In the linkage of a force-feedback arm, this lever turns freely on a motor shaft's 4 mm end at the origin and passes motion from a coupler's pivot at (0, -33) mm to a rod's pivot at (-31, 0) mm, seen with the motor behind it. At the shaft and the coupler it carries two flanged bearings back to back, 4 x 8 x 3 mm with 9.2 x 0.6 mm flanges. The rod's eye lies on the motor side, turning on a 4 mm pin that the lever must hold rigidly, yet let slide during assembly to set the end play; the eye's inner bearing ring has a 6.2 mm face, and its outer parts must stay clear. Coupler and rod each load the lever with up to 22 N as it passes 0.26 N m, and 50 levers are needed a year.

Two 3 mm bearings back to back make the plate 6 mm thick. The eyes have a 6.5 mm radius, which leaves 1.8 mm round the recesses that sink the flanges flush. Strength doesn't decide: 0.26 N m on an 11.5 x 6 mm arm is 2 MPa.

The pin must slide and then hold, so its end is a slit clamp with an M2.5 screw. There the lever thickens to 11 mm, away from the motor, which gives the pin a long grip. On the other face a pad 5.5 mm in diameter and 0.5 mm high touches only the inner ring of the rod's bearing.

An 8 mm round stiffens the inner corner between the arms. Aluminium 6061-T6 keeps the moving mass low. The lever is milled from plate on both faces, then laid on its side for the screw.

CAD program (CadQuery, mm):

```python
"""Upper bell crank."""

import cadquery as cq

CRANK = 33
ELBOW_SPAN = 31
BAR, PLATE, GAP, PAD_D = 11.5, 6, 0.5, 5.5
SLIT_W = 1.5
PINCH_SEAT = 3
PINCH_HEAD = 4.8
EYE_R = 6.5
BELL_BLEND, BELL_BOSS_T, BELL_BOSS_END, BELL_SLIT_END, BELL_SCREW = 8, 11, -21, -19, -25
STEP_R = 3
EYE_BLEND = 4.5  # the cutter's round where an eye meets its bar
FLANGE_T, GLUE_PLAY, LEAD_IN = 0.6, 0.03, 0.3
LINK_BEARING = (4, 8, 3, 9.2, FLANGE_T)
SEAT_D = LINK_BEARING[1] + GLUE_PLAY
RECESS_D = LINK_BEARING[3] + 0.2
LINK_SEAT = (SEAT_D, RECESS_D, FLANGE_T)
CLEAR = {2: 2.4, 2.5: 2.7, 3: 3.4, 4: 4.5}


def bore(body, at, toward, d, depth):
    """A flat-bottomed hole in the body."""
    return body.cut(cq.Workplane(obj=cq.Solid.makeCylinder(d / 2, depth, cq.Vector(*at), cq.Vector(*toward))))


def lead_in(body, at, toward, d, size=LEAD_IN):
    cone = cq.Solid.makeCone(d / 2 + size, d / 2, size, cq.Vector(*at), cq.Vector(*toward))
    return body.cut(cq.Workplane(obj=cone))


def bearing_seat(body, x, y, low, high, seat=LINK_SEAT):
    """A through seat for two flanged bearings, with their flanges sunk flush."""
    d, recess, sunk = seat
    body = bore(body, (x, y, low), (0, 0, 1), d, high - low)
    for z, k in ((low, 1), (high, -1)):
        body = bore(body, (x, y, z), (0, 0, k), recess, sunk)
        body = lead_in(body, (x, y, z + k * sunk), (0, 0, k), d)
    return body


def pinch_hole(body, x, z, width, side=-1):
    """Counterbore, clearance and thread for the M2.5 screw across a slit; its head is on that side of y."""
    for d, depth in ((PINCH_HEAD, width / 2 - PINCH_SEAT), (CLEAR[2.5], width / 2), (2.5, width)):
        body = bore(body, (x, side * width / 2, z), (0, -side, 0), d, depth)
    return body


def nearest(body, direction, *points):
    edges = body.edges(direction)
    return body.newObject([edges.edges(cq.selectors.NearestToPointSelector(p)).val() for p in points])


def make_lower_bell_crank():
    """The part's mirror image: the rod hangs on -x, the coupler on +y, and the motor lies on -z."""
    bell = (
        cq.Workplane("XY")
        .moveTo(0, -BAR / 2)
        .lineTo(-ELBOW_SPAN, -BAR / 2)
        .threePointArc((-ELBOW_SPAN - BAR / 2, 0), (-ELBOW_SPAN, BAR / 2))
        .lineTo(-BAR / 2, BAR / 2)
        .lineTo(-BAR / 2, CRANK)
        .lineTo(BAR / 2, CRANK)
        .lineTo(BAR / 2, 0)
        .close()
        .extrude(PLATE)
    )
    bell = nearest(bell, "|Z", (-BAR / 2, BAR / 2, PLATE / 2)).fillet(BELL_BLEND)
    bell = bell.union(cq.Workplane("XY").pushPoints([(0, 0), (0, CRANK)]).circle(EYE_R).extrude(PLATE))
    necks = (-3, -BAR / 2), (BAR / 2, 3), (BAR / 2, CRANK - 3), (-BAR / 2, CRANK - 3)
    bell = nearest(bell, "|Z", *[(x, y, PLATE / 2) for x, y in necks]).fillet(EYE_BLEND)

    boss = (
        cq.Workplane("XY")
        .moveTo(BELL_BOSS_END, -BAR / 2)
        .lineTo(-ELBOW_SPAN, -BAR / 2)
        .threePointArc((-ELBOW_SPAN - BAR / 2, 0), (-ELBOW_SPAN, BAR / 2))
        .lineTo(BELL_BOSS_END, BAR / 2)
        .close()
        .extrude(BELL_BOSS_T)
    )
    bell = bell.union(boss)
    bell = nearest(bell, "|Y", (BELL_BOSS_END, 0, PLATE)).fillet(STEP_R)
    bell = bell.union(cq.Workplane("XY").center(-ELBOW_SPAN, 0).circle(PAD_D / 2).extrude(-GAP))

    clamp = cq.Workplane("XY", origin=(-ELBOW_SPAN, 0, -GAP))
    bell = bell.cut(clamp.circle(LINK_BEARING[0] / 2).extrude(BELL_BOSS_T + GAP))
    bell = bell.cut(clamp.slot2D(2 * (ELBOW_SPAN + BELL_SLIT_END), SLIT_W).extrude(BELL_BOSS_T + GAP))
    bell = lead_in(bell, (-ELBOW_SPAN, 0, -GAP), (0, 0, 1), LINK_BEARING[0])
    bell = pinch_hole(bell, BELL_SCREW, BELL_BOSS_T / 2, BAR, 1)
    for y in (0, CRANK):
        bell = bearing_seat(bell, 0, y, 0, PLATE)
    return bell


lower = make_lower_bell_crank()
result = lower.mirror("XZ")
```
